- Job: hold a CAT40 tool of up to 7 kg at the end of a swinging arm. The tool enters sideways, toward −y.
- Origin: arm's axis, 1.1 mm below the spindle nose; x outward, z up. Tool axis at x 250, y 0.
- Holder: 63.55 mm flange; 60° V groove at z −10, root 56.25 mm, 72.72 over 7 mm pins.
- Arm: ends at x 206. Pocket floor z −12, walls at x 146.8 and y 0.2, corner radius 7. M6 threads at (172, −10), (200, −10), (158, −29), (186, −29); fixed 6 mm dowels at (158, −10), (200, −29).
- Key against turning: 22 mm wide, underside z −14, top z −8, pointing at the tool from −y; M4 screw from below at (250, −37.5). The spindle's own key passes above it, through the same slot, which must stay open there.
- A 25 mm plunger at y 19 closes the open side.
- Loads: 250 N up; 145 N outward (7 × 0.25 × 9.1²).
- Coolant, chips. 600 a year.

A tool that enters from the side can be wrapped only halfway, so the jaw ends level with the tool's axis. Its 64 mm bore clears the flange by about 0.2 mm. A ridge, 2.6 mm wide at its tip, stands 3.3 mm into the V groove with 0.2 mm beside each flank, and carries the load.

The claw is milled from 42CrMo4 and nitrided, since holders rub on the ridge at every change.

The 12 mm tail lies in the arm's pocket, and its 8 mm corner clears the pocket's 7 mm one. Screw heads are sunk below the top face. The dowel holes are 6.03 mm, so a new claw slips over the fixed dowels.

The weakest place is under the key, 11 × 11 mm less a 4.5 mm screw hole. There the outward pull gives 145 N × 37.5 mm / 207 mm³ = 26 MPa, and acting 9.5 mm higher adds 145 × 9.5 / 131 = 11 MPa.

The model, in OpenSCAD:

```openscad
// Claw.

$fn = 96;
eps = 0.01;

ARM_END = 206;
ARM_W = 75;
ARM_T = 25;
// CAT40: flange 63.55; 60 degree groove, 72.72 over 7 mm pins, cleared by 0.2 a flank, 11.1 from the spindle's nose
TOOL_R = 250;
CLAW_R = 32;
RIDGE_R = 28.5;
RIDGE_TIP = 2.6;
RIDGE_Z = -10;
CLAW_TAIL = 147;
CLAW_T = 12;
CLAW_HEAD_Z = [-ARM_T, -3];
CLAW_BACK = -43;
CLAW_END = 291;
CLAW_STEP = 213;
CLAW_SCREWS = [[172, -10], [200, -10], [158, -29], [186, -29]];
CLAW_DOWELS = [[158, -10], [200, -29]];
CLAW_DOWEL_HOLE = 6.03;  // stock oversize reamer: the dowels are tight in the arm, and any claw slips over them
KEY_W = 22;
KEY_Z = [-14, -8];
HEAD_X = 218;

// A hole from z = 0 downward.
module drill(d, deep) {
    translate([0, 0, -deep]) cylinder(d = d, h = deep + eps);
}

module claw_outline(r) {
    difference() {
        // rounds the one inner corner, at HEAD_X
        offset(r = -10) offset(delta = 10)
            polygon([
                [CLAW_TAIL, 0], [CLAW_TAIL, -ARM_W / 2], [HEAD_X, -ARM_W / 2],
                [HEAD_X + 10, CLAW_BACK], [CLAW_END - 18, CLAW_BACK], [CLAW_END, CLAW_BACK + 18],
                [CLAW_END, -5], [CLAW_END - 5, 0]
            ]);
        // rounds the tail's corner
        translate([CLAW_TAIL + 8, -8]) difference() {
            translate([-8 - eps, 0]) square(8 + eps);
            circle(8);
        }
        translate([TOOL_R, 0]) circle(r);
    }
}

RIDGE_FOOT = RIDGE_TIP / 2 + (CLAW_R - RIDGE_R) * tan(30);
KEY_SCREW = [TOOL_R, (CLAW_BACK - CLAW_R) / 2];

// The space on one side of the ridge; its flank runs on past the tip by eps.
module ridge_flank() {
    low = RIDGE_TIP / 2 - eps * tan(30);
    rotate_extrude()
        polygon([[0, low], [RIDGE_R - eps, low], [CLAW_R, RIDGE_FOOT], [CLAW_R, 20], [0, 20]]);
}

module claw() {
    difference() {
        translate([0, 0, CLAW_HEAD_Z[0]]) linear_extrude(-CLAW_HEAD_Z[0]) claw_outline(RIDGE_R);

        // leaves the ridge for the holder's V groove
        translate([TOOL_R, 0, RIDGE_Z])
            for (side = [0, 180]) rotate([side, 0, 0]) ridge_flank();

        translate([ARM_END + 0.3 - 100, -50, -CLAW_T - 20]) cube([100, 100, 20]);

        // clears the spindle's nose
        translate([CLAW_STEP, -50, CLAW_HEAD_Z[1]]) cube([100, 100, 20]);

        translate([TOOL_R - KEY_W / 2, -50, KEY_Z[0]]) cube([KEY_W, 100, 20]);

        for (p = CLAW_SCREWS) translate(p) {
            drill(11, 6.5);
            drill(6.6, CLAW_T + eps);
        }
        for (p = CLAW_DOWELS) translate(p) drill(CLAW_DOWEL_HOLE, CLAW_T + eps);
        translate(KEY_SCREW) drill(4.5, ARM_T + eps);
    }
}

claw();
```
